A shaft encoder needs its type and wiring shown on its round housing, where a fitter can read them for years.

- Surface: painted steel, 50 mm across. Its straight wall starts 3 mm above the closed end and runs up to 34.8 mm.
- Keep clear of three screw countersinks, 4 mm across, at height 31 and at 90, 210 and 330°.
- Keep clear of the cable, which leaves at 90° and height 8.
- Print area: at least 60 × 20 mm, in one piece.
- It must not lift at the edges when handled, nor swell in damp air at 0 to 50 °C.
- The housing has 3 mm of free space around it.
- 10,000 a year.

Sixty millimetres of print in one piece has to wrap round the housing, so the label is a thin self-adhesive film. PET, 0.1 mm thick, follows the 25 mm radius easily and takes up almost no water.

It covers 160 degrees, which is 70 mm along the curve, and is 22 mm high. Placed opposite the cable, with its lower edge where the straight wall begins, it reaches up to 25 mm and stays 4 mm below the countersinks. Its ends stay well away from the cable entry.

The blank is cut on a steel-rule die. The corners have a 1 mm radius, because a sharp corner is the first place where a film lifts when it is rubbed.

CAD program (CadQuery, mm):

```python
"""Label, curved as it lies on the housing.

z = 0 is its lower edge, 3 mm above the housing's closed end.
It is drawn from 0 to 160 degrees; on the housing it runs from 190 to 350.
"""

import cadquery as cq

BODY_D = 50
LABEL_H = 22
LABEL_ANGLE = 160
LABEL_T = 0.1
LABEL_CORNER = 1

label = (
    cq.Workplane("XZ")
    .moveTo(BODY_D / 2, 0)
    .rect(LABEL_T, LABEL_H, centered=False)
    .revolve(LABEL_ANGLE, (0, 0, 0), (0, 1, 0))
    .edges("%LINE and (not |Z)")
    .fillet(LABEL_CORNER)
)

result = label
```
